- Closes one cell of an infrared stair sensor against dust and mop water, and lets the light through. Each sensor has two cells, one for the lamp and one for the receiver.
- The holder is opaque ABS. Datum: the shelf inside its cell.
- Below the shelf an opening of 8.4 by 3.6 mm, corners 0.6, runs down 1.9 mm to the holder's outer face.
- Above the shelf the cell measures 9.64 by 4.84 mm, corners 0.8. The window goes in from above, before the circuit board.
- It is wiped by hand, and carpet and door sills brush past the outer face.
- A robot has six sensors; 3.6 million windows a year.

Polycarbonate passes near infrared and stands wiping and knocks. At 3.6 million a year the window has to be one plain shape for lamp and receiver alike, moulded without slides.

It is a stepped block. The flange, 9.5 by 4.7 mm and 1 mm thick, lies on the shelf and has about 0.07 mm of play a side in the cell. It overlaps the shelf by 0.55 mm all round, which is the land for the adhesive.

The lower step, 8.3 by 3.5 mm, fills the opening with 0.05 mm a side, so little dirt can collect round it. It is 1.2 mm deep in a 1.9 mm opening. The outer face therefore stays 0.7 mm inside the holder, where a sill doesn't scratch it but a cloth still reaches.

The gate is on the flange, out of the light's way.

The part in build123d (millimetres):

```python
"""Drop sensor lens. The window of one cell."""

import math
from build123d import *

DRAFT = 0.7


def rect(x0, x1, y0, y1, r=0):
    with BuildSketch() as s:
        with Locations(((x0 + x1) / 2, (y0 + y1) / 2)):
            RectangleRounded(abs(x1 - x0), abs(y1 - y0), r) if r else Rectangle(abs(x1 - x0), abs(y1 - y0))
    return s.sketch


def oblong(w, h, r=0, at=(0, 0)):
    return rect(at[0] - w / 2, at[0] + w / 2, at[1] - h / 2, at[1] + h / 2, r)


def prism(sketch, a, b, draft=None, along="z"):
    """The sketch drawn from level a to level b, narrowing by draft. Along x a sketch is (y, z), along y it is (x, z)."""
    plane, sign = {"x": (Plane.YZ, 1), "y": (Plane.XZ, -1), "z": (Plane.XY, 1)}[along]
    base, way = plane.offset(sign * a), plane.z_dir * math.copysign(1, sign * (b - a))
    draft = (DRAFT if abs(b - a) > 3 else 0) if draft is None else draft
    bodies = []
    for face in sketch.faces():
        body = extrude(base * face, amount=abs(b - a), dir=way, mode=Mode.PRIVATE).solid()
        sides = [f for f in body.faces() if abs(f.normal_at().dot(way)) < 1e-3]
        bodies.append(body.draft(sides, Plane(base.origin, z_dir=way), draft) if draft else body)
    return Part(Compound(bodies).wrapped)


def pad(sketch, a, b, draft=None, along="z"):
    add(prism(sketch, a, b, draft, along))


with BuildPart() as p:
    pad(oblong(9.5, 4.7, 0.8), 0, 1)
    pad(oblong(8.3, 3.5, 0.6), 0, -1.2)

result = p.part
```
